The front guard of a baggage vehicle is a hollow plastic shell, 3.5 mm thick, and people sit on it. Two brackets inside must take that load to the deck's end plate.

Datum: the end plate's outer face, and the ground. The plate has M5 threads at 270 and 378 high. The shell's top wall has its underside at 480 high where an M6 screw enters from above, 33 mm out; it falls 3° outward. Its bottom wall has its upper face at 246.5 where an M5 screw enters from below, 21 mm out; it rises 3° outward. The front wall's inside is 55 mm out. A 4 mm cable crosses at 420 to 435 high, its centre 13 to 14 mm out.

Loads at the top, all on one bracket: 1,000 N down, or 400 N outward. The deck is also hoisted by the M6 threads.

The outward pull has the longest lever, so the metal stands on edge to it: an upright web of 4.76 mm S235, with three flanges folded off it for end plate, top wall and bottom wall. The two outer flanges follow the shell's 3° slopes.

The cable decides the weakest place. Above 400 mm the web starts 19.1 mm out, which leaves it over 3 mm of air, and is about 25 mm wide. There 400 N × 78 mm on 506 mm³ gives 62 MPa. A 10 mm radius eases the inner corner.

A sitter's weight enters at the screw, 13.6 mm beside the web, and bends it sideways: 13,600 / 96 = 141 MPa, plus 8 MPa of compression. That is under S235's yield, and is why I don't go thinner.

The same thickness can be tapped, so the M5 and M6 threads need no nuts inside a closed shell. The bracket is lasered, folded and zinc plated.

CAD program (FreeCAD, mm):

```python
"""Front guard bracket. x points outward, and the end plate's outer face lies at x = 496.35; z is the height above the ground, and all screws lie at y = 0."""

import math
import FreeCAD as App
import Part
from FreeCAD import Vector

HEAVY = 4.76
PLATE_T = 6.35
CLEAR = {3: 3.4, 4: 4.5, 5: 5.5, 6: 6.6, 8: 9}
AFT = Vector(1, 0, 0)
DECK_FRONT = -490
GUARD_FACE, GUARD_RIM = 555, -DECK_FRONT
GUARD_LOW = 245
GUARD_RAIL = 482
GUARD_WALL = 3.5
GUARD_DRAFT = 3
TAPER = math.tan(math.radians(GUARD_DRAFT))
BRACKET_SCREW_Z, BRACKET_FOOT, BRACKET_SCREW_IN = (270, 378), 21, 26
BRACKET_W, BRACKET_WEB, BRACKET_TOP, BRACKET_HEEL_Z = 27, 16, 392, 350
BRACKET_NECK, BRACKET_HEEL = 516, 540  # x of the web's inner edge under the rail, and of its outer corner


def hole(point, way, d, depth):
    """Round hole down from a point on a face, way pointing out of the face."""
    return Part.makeCylinder(d / 2, depth, point, way * -1)


def folded(corner, up, reach, t):
    """Section of an angle with its outer corner at the given point, one leg along y and one along up; the bend has an inside radius of t."""
    def at(y, h):
        return corner + Vector(0, y, 0) + up * h

    r = 2 * t
    outer = r - r * math.sqrt(0.5)
    inner = r - t * math.sqrt(0.5)
    return Part.Face(Part.Wire([
        Part.LineSegment(at(0, reach), at(0, r)).toShape(),
        Part.Arc(at(0, r), at(outer, outer), at(r, 0)).toShape(),
        Part.LineSegment(at(r, 0), at(BRACKET_W, 0)).toShape(),
        Part.LineSegment(at(BRACKET_W, 0), at(BRACKET_W, t)).toShape(),
        Part.LineSegment(at(BRACKET_W, t), at(r, t)).toShape(),
        Part.Arc(at(r, t), at(inner, inner), at(t, r)).toShape(),
        Part.LineSegment(at(t, r), at(t, reach)).toShape(),
        Part.LineSegment(at(t, reach), at(0, reach)).toShape(),
    ]))


def rail_z(x):
    return GUARD_RAIL + (GUARD_FACE - x) * TAPER


def sill_z(x):
    return GUARD_LOW - (GUARD_FACE - x) * TAPER


back, wall, reach = GUARD_RIM + PLATE_T, GUARD_WALL / math.cos(math.radians(GUARD_DRAFT)), 2 * HEAVY + 1
start, toe, nose = back + reach + 1, back + BRACKET_FOOT + 10, GUARD_FACE - BRACKET_SCREW_IN + 13
runs = [[(back, BRACKET_TOP), (back, sill_z(back) + wall + reach + 1)],
        [(x, sill_z(x) + wall) for x in (start, toe)],
        [(x, rail_z(x) - wall) for x in (nose, BRACKET_NECK)]]

flanges, roots = [], []
for (x0, z0), (x1, z1) in runs:
    p0, p1 = Vector(x0, -BRACKET_WEB, z0), Vector(x1, -BRACKET_WEB, z1)
    up = (p1 - p0).cross(Vector(0, 1, 0)).normalize()
    flanges.append(folded(p0, up, reach, HEAVY).extrude(p1 - p0))
    roots += [p0 + up * reach, p1 + up * reach]

throat = Vector(roots[-1].x, -BRACKET_WEB, BRACKET_TOP + roots[-1].x - roots[0].x)  # leaves the 4 mm cable its way
heel = Vector(BRACKET_HEEL, -BRACKET_WEB, BRACKET_HEEL_Z)
outline = roots[:4] + [heel] + roots[4:] + [throat, roots[0]]
web = Part.Face(Part.makePolygon(outline)).extrude(Vector(0, HEAVY, 0))
throat_mid = throat + Vector(0, HEAVY / 2, 0)
web = web.makeFillet(10, [e for e in web.Edges if e.CenterOfMass.distanceToPoint(throat_mid) < 0.01])

bracket = web.multiFuse(flanges).removeSplitter()

rail_x, sill_x = GUARD_FACE - BRACKET_SCREW_IN, back + BRACKET_FOOT
screws = [hole(Vector(rail_x, 0, rail_z(rail_x)), Vector(TAPER, 0, 1), 6, GUARD_WALL + HEAVY + 1),
          hole(Vector(sill_x, 0, sill_z(sill_x)), Vector(TAPER, 0, -1), 5, GUARD_WALL + HEAVY + 1)]
screws += [hole(Vector(back + HEAVY + 1, 0, z), AFT, CLEAR[5], HEAVY + 2) for z in BRACKET_SCREW_Z]
for screw in screws:
    bracket = bracket.cut(screw)

result = bracket
Part.show(result)
```
